A balancing machine's spindle runs in a cartridge that pushes into the headstock from the belt side. This part supports the cartridge's front end inside the welded headstock.

Depths are measured inward from the inner face of the headstock's front wall:

- The wall is S235, 12 mm thick, with a 124 mm hole on the spindle's axis.
- The cartridge's front seat, 119.97 mm across, lies from 11 to 53 mm deep. The front bearing inside it lies from 11 to 30 mm.
- A bearing cap of 118 mm on the cartridge's front must pass through the part.
- The seat must be in line with the cartridge's other seat, in the belt wall 436 mm away.
- Radial load: about 210 N, from a belt pull of 900 N that overhangs the rear seat by 98.5 mm, over 420.5 mm between seats.

Yearly need: 30.

The cartridge's seat ends 11 mm short of the front wall, so the wall cannot hold it. A ring welded to the wall's inner face bridges that gap.

It is 32 mm long. That gives 21 mm of contact with the seat, and puts the support right round the front bearing. The load is small, 210 / (120 x 21) = 0.08 MPa, so alignment matters more than strength.

The ring is sawn from S235 tube, 160 mm outside with a 25 mm wall, which welds readily to the S235 wall. It goes in with a bore of 110 mm. After welding and stress relieving, it is bored to 120 mm in one setting with the belt wall. The 5 mm of stock per side makes up for weld distortion and for a ring set slightly off the axis.

The finished ring is 20 mm thick. It lets the 118 mm cap through and guides the cartridge with 0.03 mm of play.

The model, in OpenSCAD:

```openscad
// Head boss.

$fn = 192;

HOUSING_D = 120;
BOSS_D = 160;
BOSS_L = 32;

bore = HOUSING_D;
outside = BOSS_D;
width = BOSS_L;

eps = 0.01;

module ring() {
    difference() {
        cylinder(d = outside, h = width);
        translate([0, 0, -eps])
            cylinder(d = bore, h = width + 2 * eps);
    }
}

ring();
```
